This part lies on the back of the hand and joins it to a wire from the forearm splint. It also carries the bracket of a finger drive.

Datum: the middle of the wire's cross piece; x to the fingers, y to the thumb, z up.
- Wire: 4 mm, axis at z = 0. Two legs at y = ±16 come from the elbow side and bend inward to meet at the datum.
- Bracket foot: a flat plate on top of the wire, at z = 2, with M3 screws at x = ±6.05, y = ±6.
- A cover over the top has two screws at x = −15, y = 26 and −38, driven from below; its bosses end at z = −5.5. It runs from about x = −30 to 16, with 2 mm walls.
- Back of the hand: radius about 84 mm, crest at y = −6, z = −9, with 4.3 mm of padding on it.
- Loads: 100 N downward from a leaning patient; 2.3 N·m from the drive, about the y axis, and 4 N·m if its controller fails.
- 1,000 a year. Worn indoors, wiped clean.

An arched plate with wire seats and bosses on one side is a natural moulding, and ABS is tough enough for a leaning patient. The sheet is 2.2 mm thick, 50 by 100 mm, curved to 90 mm outside, with 14 mm corners.

The wire drops in from above. A notched rib holds both legs near the rear edge, and lower ribs carry them further forward. Four 8 mm bosses take heat-set M3 inserts round the cross piece. They end 0.2 mm below the wire's top, so the bracket's foot lands on the wire first and grips it as the screws tighten.

The drive's 2.3 N·m pries the foot about the wire, 6 mm from each pair of screws, and pulls about 190 N on each of two inserts. A failure makes that 330 N, so their hold has to be tested. The cover's screws sit in wells from below, out of the patient's reach and clear of the skin.

The part in build123d (millimetres):

```python
"""Hand plate.

X to the fingers, Y to the thumb, Z up; the middle of the wire's cross piece is at (245, 0, 1).
Below, the stay is the wire and the fork is the bracket.
"""

import math
from build123d import *

DRAFT = 1.0
RIB_DRAFT = 0.55
INSERT_D = 4.0
INSERT_L = 4.0
INSERT_BOSS = 8.0
SCREW_CLEAR = 2.5
SCREW_WELL = 4.8
SCREW_FLOOR = 1.6
SHELL_WALL = 2.2
RIB_T = 1.5
STAY_D, STAY_HALF, STAY_Z = 4.0, 16, 1.0
STAY_END_X = 245
STAY_TOP, STAY_UNDER = STAY_Z + STAY_D / 2, STAY_Z - STAY_D / 2
HAND_FROM, HAND_TO, HAND_W, HAND_CORNER, HAND_Y, HAND_TOP, HAND_R = 213, 263, 100, 14, -6, -1.5, 90
HAND_X, HAND_L = (HAND_FROM + HAND_TO) / 2, HAND_TO - HAND_FROM
COVER_L = 47
COVER_WALL = 2.0
COVER_SCREWS = [(HAND_X - 8, HAND_Y + side * 32) for side in (-1, 1)]
COVER_JOINT = -4.5
FOOT_FROM = 234
FOOT_NIP, FOOT_PLAY = 0.2, 0.1  # the bosses end this far under the stay's top, so that the foot grips the wire between them
FOOT_HOLES = [(STAY_END_X + dx * (STAY_D + INSERT_BOSS + FOOT_PLAY) / 2, dy) for dx in (-1, 1) for dy in (-6, 6)]


def slope(angle):
    return math.tan(math.radians(angle))


def polar(radius, angle, centre=(0, 0)):
    return (centre[0] + radius * math.cos(math.radians(angle)), centre[1] + radius * math.sin(math.radians(angle)))


def headings(wheels):
    """Directions of the straights of a belt round wheels (u, v, radius); a positive radius turns it to the left."""
    spans = [(b[0] - a[0], b[1] - a[1], b[2] - a[2]) for a, b in zip(wheels, wheels[1:])]
    return [math.degrees(math.atan2(dv, du) - math.asin(min(max(dr / math.hypot(du, dv), -1), 1))) for du, dv, dr in spans]


def belt(wheels, left=0.0):
    """That belt, shifted to its left: a straight is (start, end), an arc (centre, radius, first heading, turn)."""
    ways, runs = headings(wheels), []
    for k, way in enumerate(ways):
        a, b = wheels[k], wheels[k + 1]
        if k:
            turn = (way - ways[k - 1]) % 360 if a[2] > 0 else -((ways[k - 1] - way) % 360)
            runs.append((a[:2], a[2] - left, ways[k - 1], turn))
        runs.append((polar(a[2] - left, way - 90, a), polar(b[2] - left, way - 90, b)))
    return runs


def along(run, share):
    if len(run) == 2:
        return tuple(a + (b - a) * share for a, b in zip(*run))
    return polar(run[1], run[2] + run[3] * share - 90, run[0])


def run_length(run):
    return math.dist(*run) if len(run) == 2 else abs(run[1] * math.radians(run[3]))


def run_edges(runs):
    ends = [[(*along(run, share), 0) for share in (0, 0.5, 1)] for run in runs if run_length(run) > 1e-4]
    kinds = [len(run) for run in runs if run_length(run) > 1e-4]
    return [Edge.make_line(a, b) if kind == 2 else Edge.make_three_point_arc(a, middle, b) for (a, middle, b), kind in zip(ends, kinds)]


def arch(radius):
    """The round about which the hand plate and its liner are curved."""
    return Solid.make_cylinder(radius, 2 * HAND_L, Plane((HAND_X - HAND_L, HAND_Y, HAND_TOP - HAND_R), x_dir=(0, 0, -1), z_dir=(1, 0, 0)))


def block(x, y, z):
    """A drafted rib or pad over the spans x and y, which narrows from z[0] to z[1] and has its size there."""
    grow = abs(z[1] - z[0]) * slope(RIB_DRAFT)
    middle, sizes = (sum(x) / 2, sum(y) / 2), (abs(x[1] - x[0]), abs(y[1] - y[0]))
    return Solid.make_loft([Wire.make_rect(*(size + 2 * more for size in sizes), Plane((*middle, level))) for level, more in zip(z, (grow, 0))], ruled=True)


def post(at, diameter, z):
    """A drafted boss or core pin, which narrows from z[0] to z[1] and has its diameter there."""
    height = z[1] - z[0]
    return Solid.make_cone(diameter / 2 + abs(height) * slope(RIB_DRAFT), diameter / 2, abs(height), Plane((*at, z[0]), z_dir=(0, 0, height)))


def insert_hole(at, mouth, way):
    """The tapered hole of a heat-set insert."""
    depth = INSERT_L + 1
    return post(at, INSERT_D - 2 * depth * slope(RIB_DRAFT), (mouth, mouth + way * depth))


def cradle(plane, diameter, reach, length):
    """A drafted notch with a round bottom about the plane's normal, open toward the plane's y."""
    half, lean = diameter / 2, slope(DRAFT)
    wheels = [(-half - reach * lean, reach, 0), (0, 0, half), (half + reach * lean, reach, 0)]
    face = Face(Wire([*run_edges(belt(wheels)), Edge.make_line(wheels[0], wheels[-1])]))
    return Solid.extrude(plane * face, plane.z_dir * length)


def arched_sheet(top, thickness, grow):
    with BuildPart() as sheet:
        with BuildSketch(Plane.XY.offset(-HAND_L)):
            with Locations((HAND_X + grow[0], HAND_Y)):
                RectangleRounded(HAND_L + grow[1], HAND_W + grow[2], HAND_CORNER)
        extrude(amount=2 * HAND_L)
        add(arch(top), mode=Mode.INTERSECT)
        add(arch(top - thickness), mode=Mode.SUBTRACT)
    return sheet.part


SEAT_X = HAND_X - COVER_L / 2 + COVER_WALL + 2

root = HAND_TOP - 3 * SHELL_WALL
with BuildPart() as plate:
    # Seats for the stay, and bosses for the fork and the cover
    add(block((SEAT_X, SEAT_X + RIB_T), (-STAY_HALF - STAY_D, STAY_HALF + STAY_D), (root, STAY_TOP)))
    add([cradle(Plane((SEAT_X - 1, side * STAY_HALF, STAY_Z), x_dir=(0, 1, 0), z_dir=(1, 0, 0)), STAY_D + 0.2, STAY_D, RIB_T + 2) for side in (-1, 1)], mode=Mode.SUBTRACT)
    add([block((FOOT_FROM + 1, FOOT_FROM + 1 + RIB_T), (side * (STAY_HALF - STAY_D), side * (STAY_HALF + STAY_D)), (root, STAY_UNDER)) for side in (-1, 1)])
    add([block((FOOT_HOLES[0][0], FOOT_HOLES[-1][0]), (y - RIB_T / 2, y + RIB_T / 2), (root, STAY_UNDER)) for _, y in FOOT_HOLES[:2]])
    add([post(at, INSERT_BOSS, (root, STAY_TOP - FOOT_NIP)) for at in FOOT_HOLES])
    add([post(at, SCREW_WELL + 2.4, (root - SHELL_WALL, COVER_JOINT)) for at in COVER_SCREWS])
    add(arch(HAND_R - SHELL_WALL / 2), mode=Mode.SUBTRACT)
    add(arched_sheet(HAND_R, SHELL_WALL, (0, 0, 0)))
    add([insert_hole(at, STAY_TOP - FOOT_NIP, -1) for at in FOOT_HOLES], mode=Mode.SUBTRACT)
    add([post(at, SCREW_WELL, (root - 2 * SHELL_WALL, COVER_JOINT - SCREW_FLOOR)) for at in COVER_SCREWS], mode=Mode.SUBTRACT)
    with Locations(*[(*at, COVER_JOINT) for at in COVER_SCREWS]):
        Cylinder(SCREW_CLEAR / 2, 3 * SCREW_FLOOR, mode=Mode.SUBTRACT)

result = plate.part
```
